Central frame of a toy quadcopter; it joins four arms, a guard shell, a circuit board and a battery cage. Origin: craft centre at floor level. Sizes in mm.

- Arms: 3 × 3 tubes along ±X and ±Y, axes at Z 29.5, inner ends at radius 11, leads leaving the bore. Each goes in from above, and must come out with the board in place. A clamp at radius 29 has 1.7 screws 3.7 either side.
- Shell: 3.6 bosses ending at Z 55, at radius 29.5 (45°) and 33 (135°, 225°, 315°); 1.7 × 6 screws from below.
- Board: 40 square, its corner at 45° rounded 5.5, on grommets of 3.4 bore and 6 outside at X, Y ±16, undersides at Z 35.9. Pins hang to Z 34.5 at radius 17.
- Cage: 1.7 screws from below, 1.5 forward (toward 45°) and 17.5 either side; ears seat at Z 24.2. The pack bears up at Z 25.
- Load: 30 N down on the shell; each arm carries 7.5 N up at radius 129.5.
- 50,000 a year.

Everything goes on from above or below, so one straight-pull ABS moulding can carry it all, which pays at 50,000 a year.

The arm load decides the beams. About the clamp, 7.5 N at radius 129.5 mm pushes the tube's inner end down with 7.5 × 100.5 / 18 = 42 N. Each tube therefore lies 24 mm deep in an open channel, 3.1 mm wide over a 1.1 mm floor. It stops against a 2.2 mm slot that lets only the leads through.

An eight-sided rim, 83 mm across flats, ties the beams together. Its top is at 27.6 mm, so it passes 0.4 mm under the tubes. Ribs 1.2 mm thick brace the shell posts to the clamp bosses.

The shell posts are hollow, with walls near 1.1 mm. Screw and driver go up inside to a 1.2 mm ear, and a cup on top centres each shell boss. The board's grommets slide over spigots onto shoulders, and the spigot tops stop the screws before they crush the silicone. The beams end at 33.5 mm, 1 mm below the board's pins.

CAD program (build123d, mm):

```python
"""Hub."""

import math
from build123d import *

NOSE = 45
WALL, RIB, DRAFT, LEAD_IN = 1, 1.2, 0.6, 0.3
PLAY, GAP = 0.1, 0.2  # round a pilot; between moulded faces that are not to meet
PILOT_D = 1.35
CLEAR_D = 1.9
BOSS_D = 3.6
WELL_D = 3.7
PILOT_DEEP = 5.8
SHELL_POST_AT, NOSE_POST_AT, SHELL_SEAT = 33, 29.5, 55  # the nose post stands further in, and so keys shell and board
SHELL_POSTS = [(NOSE_POST_AT, 0), (0, SHELL_POST_AT), (-SHELL_POST_AT, 0), (0, -SHELL_POST_AT)]
BOOM = 3
BOOM_FROM = 11
BOOM_Z = 29.5
SOCKET = 5.2
WIRE_HOLE_D = 2.2
CLAMP_X = 29
CLAMP_LONG = 8
CLAMP_SCREW_AT = 3.7
CLAMP_TONGUE = 0.7
CLAMP_Z, CLAMP_GAP = BOOM_Z + BOOM / 2 + CLAMP_TONGUE, 0.3  # the gap stays open, so that the screws squeeze the boom
HUB_BOTTOM, HUB_FLOOR, HUB_TOP, BRACE_TOP = 25, BOOM_Z - SOCKET / 2, 33.5, CLAMP_Z - CLAMP_GAP
BEAM_TO, BEAM_WIDE = 35, 5.8
RIM_AT, RIM_TOP, RIM_WALL, RIM_CORNER_R = 41.5, 27.6, 1.4, 8
POST_FOOT_D, PILOT_HIGH = 6.4, 0.8
CAGE_SCREWS = [(1.5, 17.5), (1.5, -17.5)]
CAGE_SEAT = HUB_BOTTOM - PILOT_HIGH
BOARD_THICK = 1
BOARD_HOLE_AT = 16
BOARD_SEAT, GROMMET_D, GROMMET_BORE, GROMMET_FLANGE, GROMMET_SQUEEZE = 35.9, 6, 3.4, 1.2, 0.2  # the headers' tails hang clear of the hub
BOARD_Z = BOARD_SEAT + GROMMET_FLANGE - GROMMET_SQUEEZE
BOARD_TOP = BOARD_Z + BOARD_THICK
SPIGOT_TOP = BOARD_TOP + GROMMET_FLANGE - GROMMET_SQUEEZE  # a board screw seats here, which sets the squeeze
EAR_THICK = 1.2


def tan(angle):
    return math.tan(math.radians(angle))


def polar(radius, angle):
    return radius * math.cos(math.radians(angle)), radius * math.sin(math.radians(angle))


def turned(point, angle):
    """A point or direction turned about Z."""
    return tuple(round(v, 3) for v in Vector(*point).rotate(Axis.Z, angle))


def peg(d, z0, z1, at=(0, 0), angle=DRAFT):
    """A round boss or hole, d across at z0, that narrows toward z1 by the draft angle."""
    plane, high = Plane((*at, z0), z_dir=(0, 0, math.copysign(1, z1 - z0))), abs(z1 - z0)
    return Solid.make_cone(d / 2, d / 2 - high * tan(angle), high, plane) if angle else Solid.make_cylinder(d / 2, high, plane)


def prism(outline, z0, z1, angle=DRAFT):
    """The outline raised or sunk from z0 to z1, narrowing toward z1 by the draft angle."""
    way = Vector(0, 0, math.copysign(1, z1 - z0))
    solids = [Solid.extrude(Pos(0, 0, z0) * face, way * abs(z1 - z0)) for face in outline.faces()]
    if angle:
        solids = [s.draft([f for f in s.faces() if abs(f.normal_at().Z) < 0.5], Plane((0, 0, z0), z_dir=way), angle) for s in solids]
    return Compound(solids)


def slab(points, wide, y=0):
    """A side profile (x, z), drawn out across Y."""
    face = Face(Wire.make_polygon([(x, y - wide / 2, z) for x, z in points]))
    return Solid.extrude(face, (0, wide, 0))


def rib_plan(lines, thick):
    """Ribs with round ends, each from one point to another, seen from above."""
    with BuildSketch() as plan:
        for start, end in lines:
            SlotCenterPoint((Vector(start) + Vector(end)) / 2, end, thick)
    return plan.sketch


def post_hollows():
    """The well up each shell post, for its screw and the driver."""
    return [peg(WELL_D, SHELL_SEAT - EAR_THICK, HUB_BOTTOM, turned(at, NOSE)[:2], -DRAFT) for at in SHELL_POSTS]


def cage_pilots():
    """The holes up the two bosses that take the cage's screws."""
    return [peg(PILOT_D, CAGE_SEAT, CAGE_SEAT + PILOT_DEEP, turned(at, NOSE)[:2]) for at in CAGE_SCREWS]


def clamp_bosses():
    """Where the clamps' screws stand, anticlockwise round the hub."""
    return [turned((CLAMP_X, side * CLAMP_SCREW_AT), angle)[:2] for angle in range(0, 360, 90) for side in (-1, 1)]


def clamp_pilots():
    return [peg(PILOT_D, BRACE_TOP, HUB_BOTTOM + WALL, at) for at in clamp_bosses()]


to_rim, step = RIM_AT - RIM_WALL / 2, CLAMP_X - CLAMP_LONG / 2 - GAP
posts, bosses = [turned(at, NOSE)[:2] for at in SHELL_POSTS], clamp_bosses()
with BuildSketch() as cross:
    for angle in (0, 90):
        Rectangle(2 * BEAM_TO, BEAM_WIDE, rotation=angle)
with BuildSketch() as ways:  # narrower than the boom, which stops against them
    Rectangle(WIRE_HOLE_D, WIRE_HOLE_D)
    with PolarLocations(BEAM_WIDE / 2, 4):
        Rectangle(BOOM_FROM, WIRE_HOLE_D, align=(Align.MIN, Align.CENTER))
with BuildSketch() as channels:
    with PolarLocations(BOOM_FROM, 4):
        Rectangle(BEAM_TO, BOOM + PLAY, align=(Align.MIN, Align.CENTER))
with BuildSketch() as steps:
    with PolarLocations(step, 4):
        Rectangle(BEAM_TO, 2 * BEAM_WIDE, align=(Align.MIN, Align.CENTER))
with BuildSketch() as shoulders:
    with PolarLocations(BOARD_HOLE_AT * math.sqrt(2), 4, NOSE):
        for angle in (0, 90):
            Rectangle(GROMMET_D, RIB + PLAY, rotation=angle)
# a spoke to each shell post, and a brace from there to the clamp bosses on either side
spokes = [(polar(BEAM_WIDE / 2, NOSE + 90 * k), post) for k, post in enumerate(posts)]
braces = rib_plan(spokes + [(post, bosses[(2 * k + n) % 8]) for k, post in enumerate(posts) for n in (1, 2)], RIB)
with BuildPart() as hub:
    # four beams, each with an open channel for a boom and a way for its leads
    add(prism(cross.sketch, HUB_FLOOR, HUB_TOP))
    add(prism(steps.sketch, BRACE_TOP, HUB_TOP, -DRAFT), mode=Mode.SUBTRACT)
    add(prism(braces, RIM_TOP, BRACE_TOP))
    add(prism(braces, RIM_TOP, HUB_BOTTOM, 0))
    # ribs under the beams and beyond the posts, out to the rim
    with BuildSketch(Plane.XY.offset(HUB_BOTTOM)):
        with PolarLocations(0, 4), Locations((0, (BEAM_WIDE - RIB) / 2)):
            Rectangle(2 * to_rim, RIB)
        add(rib_plan([(post, polar(to_rim, NOSE + 90 * k)) for k, post in enumerate(posts)], RIB))
    extrude(amount=RIM_TOP - HUB_BOTTOM)
    # the eight-sided rim, which passes under the booms
    with BuildSketch(Plane.XY.offset(HUB_BOTTOM)) as rim:
        RegularPolygon(RIM_AT, 8, major_radius=False, rotation=22.5)
        fillet(rim.vertices(), RIM_CORNER_R)
        offset(amount=-RIM_WALL, mode=Mode.SUBTRACT)
    extrude(amount=RIM_TOP - HUB_BOTTOM)
    # bosses for the clamps' screws
    with Locations(*bosses):
        add(peg(BOSS_D, RIM_TOP, HUB_BOTTOM))
        add(peg(BOSS_D, RIM_TOP, BRACE_TOP))
    add(clamp_pilots(), mode=Mode.SUBTRACT)
    add(prism(ways.sketch, BOOM_Z - BOOM / 2, HUB_TOP, -DRAFT), mode=Mode.SUBTRACT)
    add(prism(channels.sketch, BOOM_Z - BOOM / 2, HUB_TOP, -DRAFT), mode=Mode.SUBTRACT)
    with PolarLocations(0, 4):  # lead-ins
        for top, start, end in ((HUB_TOP, BOOM_FROM, step + GAP), (BRACE_TOP, step, BEAM_TO)):
            lead_in = [(side * (BOOM / 2 + out), top - down) for side, out, down in ((1, LEAD_IN, 0), (-1, LEAD_IN, 0), (-1, 0, 2 * LEAD_IN), (1, 0, 2 * LEAD_IN))]
            add(Pos((start + end) / 2, 0) * Rot(0, 0, 90) * slab(lead_in, end - start), mode=Mode.SUBTRACT)
    # shell posts, each with a cup that centres a boss of the shell
    with Locations(*posts):
        add(peg(POST_FOOT_D, RIM_TOP, HUB_BOTTOM))
        add(peg(POST_FOOT_D, RIM_TOP, SHELL_SEAT + PILOT_HIGH))
        add(peg(BOSS_D + 2 * PLAY, SHELL_SEAT, SHELL_SEAT + PILOT_HIGH, angle=-10), mode=Mode.SUBTRACT)
        add(peg(CLEAR_D, SHELL_SEAT, SHELL_SEAT - EAR_THICK, angle=0), mode=Mode.SUBTRACT)
    add(post_hollows(), mode=Mode.SUBTRACT)
    # board posts: a grommet slides down each spigot onto four shoulders
    add(prism(shoulders.sketch, RIM_TOP, BOARD_SEAT))
    with GridLocations(2 * BOARD_HOLE_AT, 2 * BOARD_HOLE_AT, 2, 2):
        add(peg(GROMMET_BORE, SPIGOT_TOP - LEAD_IN, RIM_TOP, angle=-DRAFT))
        add(peg(GROMMET_BORE, SPIGOT_TOP - LEAD_IN, SPIGOT_TOP, angle=25))
        add(peg(PILOT_D, SPIGOT_TOP, RIM_TOP + WALL), mode=Mode.SUBTRACT)
    # bosses that centre the cage and take its screws
    with Locations(*(turned(at, NOSE) for at in CAGE_SCREWS)):
        add(peg(BOSS_D, RIM_TOP, CAGE_SEAT))
        add(peg(BOSS_D, RIM_TOP, BRACE_TOP))
    add(cage_pilots(), mode=Mode.SUBTRACT)

result = hub.part
```
